This ring joins an acrylic dome to the front of a camera housing that dives to 150 m (15 bar). One per vehicle, six a year.

Datum: the housing tube's front end, forward positive. The tube is 100 mm outside. Its bore is 96.4 mm for the first 7 mm, narrows by 9 mm depth, and is 95 mm to 21 mm depth. Four 3.4 mm holes lie 4.5 mm from the end, at 45 degrees to the vertical.

The dome is 90 mm outside and 82 mm inside, with a flange of 100 x 4 mm. Its centre lies 16 mm ahead of the flange's back and must fall on the camera's tilt axis, at +22 mm. A clamp ring of 116 mm presses on the flange; it has six M3 threads at 54 mm radius.

The camera's bracket, a 90 mm disc with three 3.4 mm holes at 40.5 mm radius, one of them straight below the axis, mounts at -20 mm. Stray reflections spoil the picture.

The dome's centre fixes its seat at +6 mm. I turn the ring from thick 6061 tube: the spigot in one chucking, the dome's seat in the next.

The spigot is 20 mm long with two grooves for 2.5 mm cord, squeezed 20 % in the 95 mm bore, and four radial M3 threads. In front is a 116 mm flange, 4 mm thick. It is wider than the tube so that the six clamp screws can enter from behind, beside the tube.

On the flange stands a land of 87 mm diameter, 2 mm high. The dome rests on it metal to acrylic, so the face O-ring outside the land is always squeezed to 2 mm, however hard the screws are drawn. At 15 bar the dome presses with about 9.5 kN on 664 mm², or 14 MPa, which acrylic bears.

The 74 mm bore opens to the dome's 82 mm and is painted black. Three M3 threads in the spigot's end take the bracket.

CAD program (FreeCAD, mm):

```python
"""Port ring. z runs forward from the tube's end, and x points up."""

import math
import FreeCAD as App
import Part
from FreeCAD import Vector

PITCH = {2.2: 0.99, 2.5: 0.45, 3: 0.5, 4: 0.7, 5: 0.8, 6: 1, 8: 1.25, 10: 1.5, 14: 1.5}  # ISO metric threads
CLEAR = {2.5: 2.9, 3: 3.4, 4: 4.5, 5: 5.5, 6: 6.6, 8: 9}  # ISO 273 clearance holes
LEAD_IN = 0.5
SLIDE = 0.06  # off the shaft of a sliding fit
HULL_WALL, WALL, SEAT_CUT = 3, 2.5, 1  # the wall of a 100 mm tube, and of smaller ones; their ends are bored this much larger
CORD, SQUEEZE, GROOVE_RATIO, GROOVE_GAP = 2.5, 0.2, 1.33, 2
SPIGOT_L, SPIGOT_LAND = 20, 9  # the plain land takes the radial M3 screws
RELIEF, RELIEF_L, LAND_PLAY = 1.4, 7, 0.2  # a tube's mouth is wider than a free O-ring, which passes the screw holes untouched and meets a 20 degree lead-in beyond them
CAP_SCREW_AT, RADIAL_THREAD = 4.5, 5.5  # the radial screws from the tube's end, and the depth of their threads
SHORT_THREAD = 7
FACE_GAP = 2  # the dome's 2.5 mm face O-ring is squeezed to this
HULL_D = 100
BEZEL_D = 116
BEZEL_SCREW_R = 54
PORT_FLANGE_L = 4
PORT_BORE = 74
DOME_R = 45
DOME_WALL = 4
DOME_LAND_D = 87
BRACKET_SCREW_R = 40.5

X, Y, Z = Vector(1, 0, 0), Vector(0, 1, 0), Vector(0, 0, 1)


def circle_of(radius, z, count, start=0, down=False):
    """Places on a bolt circle; their z looks out of the face."""
    place = App.Placement(Vector(radius, 0, z), App.Rotation(X, 180 * down))
    return [App.Placement(Vector(), App.Rotation(Z, start + 360 * k / count)) * place for k in range(count)]


def round_about(radius, z, count=3, start=0):
    """Places round a cylinder; their z looks outward."""
    place = App.Placement(Vector(radius, 0, z), App.Rotation(Y, 90))
    return [App.Placement(Vector(), App.Rotation(Z, start + 360 * k / count)) * place for k in range(count)]


BEZEL_HOLES = circle_of(BEZEL_SCREW_R, PORT_FLANGE_L, 6, 30, down=True)
BRACKET_HOLES = circle_of(BRACKET_SCREW_R, -SPIGOT_L, 3, 60, down=True)


def wall(d):
    return HULL_WALL if d == HULL_D else WALL


def seat(d):
    """The bored end of a tube of diameter d."""
    return d - 2 * wall(d) + SEAT_CUT


def spigot_land(d):
    """The step of a spigot that fills a tube's mouth."""
    return seat(d) + RELIEF - LAND_PLAY


def radial_holes(d, radius, z):
    """Four in a 100 mm tube, at 45 degrees to the vertical; three in a smaller one."""
    return round_about(radius, z, 4, 45) if d == HULL_D else round_about(radius, z)


def cap_holes(d):
    """The radial screws of a spigot that points to -z, in a tube of diameter d."""
    return radial_holes(d, spigot_land(d) / 2, -CAP_SCREW_AT)


def half_section(*points):
    """Radius and height of a turned piece's corners."""
    corners = [Vector(r, 0, z) for r, z in points]
    return Part.Face(Part.makePolygon(corners + corners[:1]))


def pilot_depth(d, thread):
    return thread + math.ceil(4 * PITCH[d]) / 2


def tapped(d, thread):
    """A blind tapped hole below z = 0: the thread at its major diameter, and the tap drill's hole beyond it."""
    core, deep = round(d - PITCH[d], 1) / 2, pilot_depth(d, thread)
    section = half_section((0, 1), (d / 2, 1), (d / 2, -thread), (core, -thread), (core, -deep), (0, -deep - 0.6 * core))
    return section.revolve(Vector(), Z, 360)


def gland(d):
    """Root diameter, width and middles of the two O-ring grooves (ISO 3601 static radial glands)."""
    width = round(GROOVE_RATIO * CORD, 1)
    return seat(d) - 2 * CORD * (1 - SQUEEZE), width, [SPIGOT_LAND + width / 2 + k * (width + GROOVE_GAP) for k in range(2)]


def spigot_side(d):
    """Corners of a spigot from its tip up to its shoulder at z = 0."""
    r, (root, width, middles) = (seat(d) - SLIDE) / 2, gland(d)
    points = [(r - LEAD_IN, -SPIGOT_L), (r, 2 * LEAD_IN - SPIGOT_L)]
    for z in middles[::-1]:
        points += [(r, -z - width / 2), (root / 2, -z - width / 2), (root / 2, -z + width / 2), (r, -z + width / 2)]
    return points + [(r, -RELIEF_L - 0.4), (spigot_land(d) / 2, 0.2 - RELIEF_L), (spigot_land(d) / 2, 0)]


bore, land, back = PORT_BORE / 2, PORT_FLANGE_L + FACE_GAP, -SPIGOT_L
section = half_section((bore, back + LEAD_IN), (bore + LEAD_IN, back), *spigot_side(HULL_D), (BEZEL_D / 2 - LEAD_IN, 0), (BEZEL_D / 2, LEAD_IN), (BEZEL_D / 2, PORT_FLANGE_L),
                       (DOME_LAND_D / 2, PORT_FLANGE_L), (DOME_LAND_D / 2, land), (DOME_R - DOME_WALL, land), (bore, FACE_GAP))
ring = section.revolve(Vector(), Z, 360)

radial_hole = tapped(3, RADIAL_THREAD)
bracket_hole = tapped(3, SHORT_THREAD)
bezel_hole = Part.makeCylinder(CLEAR[3] / 2, PORT_FLANGE_L + 2, Vector(0, 0, -1))
holes = [radial_hole.transformed(place.toMatrix()) for place in cap_holes(HULL_D)]
holes += [bracket_hole.transformed(place.toMatrix()) for place in BRACKET_HOLES]
holes += [bezel_hole.transformed(place.toMatrix()) for place in BEZEL_HOLES]

result = ring.cut(holes)
Part.show(result)
```
